- Seals the joint between a lidar's round metal collar and the plastic turret under it, on the roof of an outdoor robot.
- Datum: the collar's axis, on the turret's flat seat.
- Collar foot: a ring, 93 mm inside and 130 mm outside.
- Four spacers, 8 mm in diameter, pass through the joint at (4, ±51) and (22, ±51) mm. They carry the screws' load and hold the collar 2.35 mm above the seat.
- The seat is 132 mm across, with a 25 mm cable hole in its middle.
- Rain and water jets (IP66), -20 to 40 °C.
- 200 a year.

The spacers set the gap, so the gasket carries no screw load and only has to fill 2.35 mm. Closed-cell foam, 3.2 mm thick, is squeezed by 27 % there. That takes up an uneven formed seat without lifting the collar.

The outside is 128 mm, 1 mm inside the collar's edge all round, so no foam stands out past it. Its edge can still be seen in the gap.

The inside is 88 mm, smaller than the collar's bore. The two spacers nearest the axis decide this. Their 8.3 mm holes reach in to a radius of 47 mm, so a gasket cut to the 93 mm bore would leave a strip of 0.5 mm beside them, which would tear. At 88 mm the strip is 3 mm.

It is a flat ring with four holes, cut from sheet with no tool of its own.

The part in build123d (millimetres):

```python
"""Collar gasket."""

from build123d import *

SEAT_GASKET_T = 3.2
SEAT_HOLE = 8.3
COLLAR_D = 130
COLLAR_BORE = 93
COLLAR_SCREWS = [(x, side * 51) for x in (4, 22) for side in (-1, 1)]
SHEET = 2.5  # default depth of a hole, not used for this part
HEAD = (Align.CENTER, Align.CENTER, Align.MAX)


def holes(plane, points, d, depth=SHEET):
    """Round holes that go from the plane into the piece."""
    with Locations(*[plane * Pos(*p) for p in points]):
        Cylinder(d / 2, depth, align=HEAD, mode=Mode.SUBTRACT)


def level(z):
    return Plane.XY.offset(z)


with BuildPart() as gasket:
    with BuildSketch():
        Circle(COLLAR_D / 2 - 1)
        Circle(COLLAR_BORE / 2 - 2.5, mode=Mode.SUBTRACT)
    extrude(amount=SEAT_GASKET_T)
    holes(level(SEAT_GASKET_T), COLLAR_SCREWS, SEAT_HOLE, SEAT_GASKET_T)

result = gasket.part
```
